A below-elbow prosthesis hangs on the wearer's elbow. One pad on each side grips just above the bony points; this is the outer one.

- Limb: 35 mm from its mid-plane to the bony point. The flesh 15 mm and more nearer the opening may be closed in to 30 mm.
- Socket: a hard pocket with its floor rounded like the limb, 38 mm from the mid-plane along its middle and about 30 mm at its sides, 52 mm wide, corners 16 mm in radius. It starts level with the bony point and ends at the socket's rim, 40 mm on at the back of the elbow and 26 mm on at the crease.
- The bone passes the pad each time the arm goes in or out. It should meet no more than 50 N.
- With the arm straight, the pair should resist as much of a 245 N pull as comfort allows.
- Skin, sweat, daily use. 150 a year.

The pad has to let a bone through and then close behind it, so it must be soft and spring back. I take skinned closed-cell foam, which keeps sweat out, moulded to shape and bonded in the pocket.

Its thickness follows from the gap: 38 - 30 = 8 mm above the bone, thinning to about 3 mm beside it. The inner face follows the limb, so pressure is spread. The bone dents the thick part by up to 5 mm. At 110 kPa over some 400 mm² that is about 45 N, within the limit.

The edge at the opening, on the limb's side, is rounded to 3 mm as a lead-in. The outline stays 0.25 mm inside the pocket and stops 0.4 mm short of the rim.

I estimate that the pair holds about 100 N with a straight arm, well short of 245 N. Firmer foam would hold more, but the bone would then meet more than 50 N. Beyond 100 N the prosthesis slides off the arm with whatever it carries. So the wearer must be told to hang no more than 5 kg on a straight arm, which with the prosthesis' own 1 kg pulls with 59 N; heavier loads need a strap above the elbow.

The part in FreeCAD (millimetres):

```python
"""Outer condyle pad.

The origin lies at the wrist: x toward the fingers, y toward the thumb, z outward from the limb's mid-plane.
The bony point is at about (-260, 21, 35).
"""

import math
import FreeCAD as App
import Part
from FreeCAD import Vector

SEAM = 0.4  # the pad stops so far short of the rim
LIMB = ((-337, 50, -272, 81, 35, 2.3), (-316, 16.5, -252, 64.5, 30, 2.2), (-299, 4, -242, 59.5, 30, 2.1), (-286, -13, -233, 54.5, 35, 2.1),
        (-265, -26, -220, 47.5, 33.5, 2.1), (-236, -33, -200, 36, 28.5, 2.1), (-207, -34, -183, 22, 24.5, 2), (-188, -33, -172, 12, 21, 2))
LIMB_END = 17  # depth of its round end
NECK_HALF = 38
CONDYLE_AT, CONDYLE_TURN, CONDYLE_PAD = (-283, 42), 42, (52, 60, 16)  # the pads' zone, which the rim trims: across, along, corner radius
SOCKET_RIM = ((-330, 8), (-320.5, 13), (-312, 29), (-297, 42), (-276, 49), (-263, 55), (-252, 63), (-241, 75))
BRIM_R = 1.5
SOCKET_WAY = (-0.83, 0.56, 0)
PRINT_GAP = 0.25


def spline(points, first, last):
    """A cubic spline through the points at parameters 0, 1, 2..., with the given end derivatives."""
    n = len(points) - 1
    shares, slopes = [0], [first]
    for i in range(1, n):
        shares.append(1 / (4 - shares[-1]))
        slopes.append(((points[i + 1] - points[i - 1]) * 3 - slopes[-1]) * shares[-1])
    slopes.append(last)
    for i in range(n - 1, 0, -1):
        slopes[i] = slopes[i] - slopes[i + 1] * shares[i]
    poles = [points[0], points[0] + first * (1 / 3)]
    for i in range(1, n):
        poles.append(points[i] * 2 - points[i + 1] + (slopes[i] * 2 + slopes[i + 1]) * (1 / 3))
    poles += [points[n] - last * (1 / 3), points[n]]
    curve = Part.BSplineCurve()
    curve.buildFromPolesMultsKnots(poles, [4] + [1] * (n - 1) + [4], [float(k) for k in range(n + 1)], False, 3)
    return curve.toShape()


def section(xa, ya, xb, yb, half, power, count=12):
    """The outline across the limb: two half superellipses, the upper one first."""
    a, b = Vector(xa, ya, 0), Vector(xb, yb, 0)
    centre, high = (a + b) * 0.5, (b - a).Length / 2
    up = (b - a).normalize()
    turns = [k * math.pi / 400 for k in range(401)]
    rise = [abs(math.sin(t)) ** (2 / power) if 0 < k < 400 else 0 for k, t in enumerate(turns)]
    fine = [complex(high * math.copysign(abs(math.cos(t)) ** (2 / power), math.cos(t)), half * r) for t, r in zip(turns, rise)]
    run = [0]
    for p, q in zip(fine, fine[1:]):
        run.append(run[-1] + abs(q - p))
    points = [fine[0]]
    for k in range(1, count):
        s = run[-1] * k / count
        i = max(j for j in range(400) if run[j] <= s)
        points.append(fine[i] + (fine[i + 1] - fine[i]) * (s - run[i]) / (run[i + 1] - run[i]))
    points.append(fine[-1])
    edges = []
    for side in (1, -1):
        way = Vector(0, 0, side * run[-1] / count)
        edges.append(spline([centre + up * p.real + Vector(0, 0, side * p.imag) for p in points], way, way * -1))
    return edges


def even(rows, count):
    """Rows at even steps, on curves that pass through the given ones and never overshoot them."""
    steps = [math.hypot(b[0] - a[0], max(abs(v - u) for u, v in zip(a[1:5], b[1:5]))) for a, b in zip(rows, rows[1:])]
    rates = [[(v - u) / h for u, v in zip(a, b)] for a, b, h in zip(rows, rows[1:], steps)]
    slopes = [rates[0], *([2 * p * q / (p + q) if p * q > 0 else 0 for p, q in zip(a, b)] for a, b in zip(rates, rates[1:])), rates[-1]]
    out = []
    for i in range(count):
        s, k = i * sum(steps) / (count - 1), 0
        while k < len(steps) - 1 and s > steps[k]:
            s, k = s - steps[k], k + 1
        t, h = s / steps[k], steps[k]
        out.append([(1 + 2 * t) * (1 - t) ** 2 * a + t * (1 - t) ** 2 * h * p + t * t * (3 - 2 * t) * b + t * t * (t - 1) * h * q
                    for a, b, p, q in zip(rows[k], rows[k + 1], slopes[k], slopes[k + 1])])
    return out


DOME = [(math.cos(math.radians(a)), math.sin(math.radians(a))) for a in range(12, 85, 12)]  # share of the width, share of the depth


def bent_skin(rows, dome=0):
    """A smooth solid through sections that fan out round the elbow."""
    rows = [list(r) for r in rows]
    if dome:
        xa, ya, xb, yb, half, n = rows[-1]
        a, b = Vector(xa, ya, 0), Vector(xb, yb, 0)
        up = (b - a).normalize()
        for f, d in DOME[2:]:
            f, d = f / DOME[1][0], (d - DOME[1][1]) / (1 - DOME[1][1])
            centre = (a + b) * 0.5 + Vector(up.y, -up.x, 0) * (dome * d)
            low, high = centre - (b - a) * (f / 2), centre + (b - a) * (f / 2)
            rows.append([low.x, low.y, high.x, high.y, half * f, n])
    sections = [section(*row) for row in even(rows, 40)]
    sides = [Part.makeLoft([Part.Wire([s[k]]) for s in sections], False, False, False, 8).Faces[0] for k in (0, 1)]
    ends = [Part.Face(Part.Wire(s)) for s in (sections[0], sections[-1])]
    skin = Part.makeCompound(sides + ends)
    skin.sewShape()
    return Part.makeSolid(skin.Shells[0])


ALL = (-70, 70)


def behind(rim, shift=0):
    """All that lies on the elbow's side of a trim line."""
    points = [Vector(x, y, ALL[0]) for x, y in rim]
    curve = Part.BSplineCurve()
    curve.interpolate(points)
    corners = [Vector(x, y, ALL[0]) for x, y in ((rim[-1][0], 110), (-360, 110), (-360, rim[0][1]))]
    sides = Part.makePolygon([points[-1], *corners, points[0]])
    face = Part.Face(Part.Wire([curve.toShape()] + sides.Edges))
    return face.extrude(Vector(0, 0, ALL[1] - ALL[0])).translated(Vector(*SOCKET_WAY) * shift)


def neck(more=0):
    """The room for the outer condyle pad, grown by more round its outline."""
    across, along, r = CONDYLE_PAD
    across, along, r = across + 2 * more, along + 2 * more, r + more
    zone = Part.makeBox(across, along, ALL[1], Vector(-across / 2, -along / 2, 0))
    zone = zone.makeFillet(r, [e for e in zone.Edges if e.BoundBox.ZLength > 1])
    zone = zone.rotated(Vector(0, 0, 0), Vector(0, 0, 1), CONDYLE_TURN).translated(Vector(*CONDYLE_AT, 0))
    return bent_skin([(*row[:4], NECK_HALF, row[5]) for row in LIMB[:5]]).common(zone)


def condyle_blank():
    return neck(more=-PRINT_GAP).cut(behind(SOCKET_RIM, -SEAM))


# Skinned closed-cell foam, 110 kPa at half its thickness, bonded in its pocket. An epicondyle dents it by 4 to 5 of its 8 mm
# with about 45 N on its way in or out; it then springs back, and the pair holds about 100 N along the socket
pad = condyle_blank().cut(bent_skin(LIMB, LIMB_END)).Solids[0]
rim = [f for f in pad.Faces if isinstance(f.Surface, Part.SurfaceOfExtrusion)][0]
long_edges = sorted(rim.Edges, key=lambda e: e.Length)[-2:]
pad = pad.makeFillet(2 * BRIM_R, [min(long_edges, key=lambda e: e.CenterOfMass.z)])  # lead-in

result = pad
Part.show(result)
```
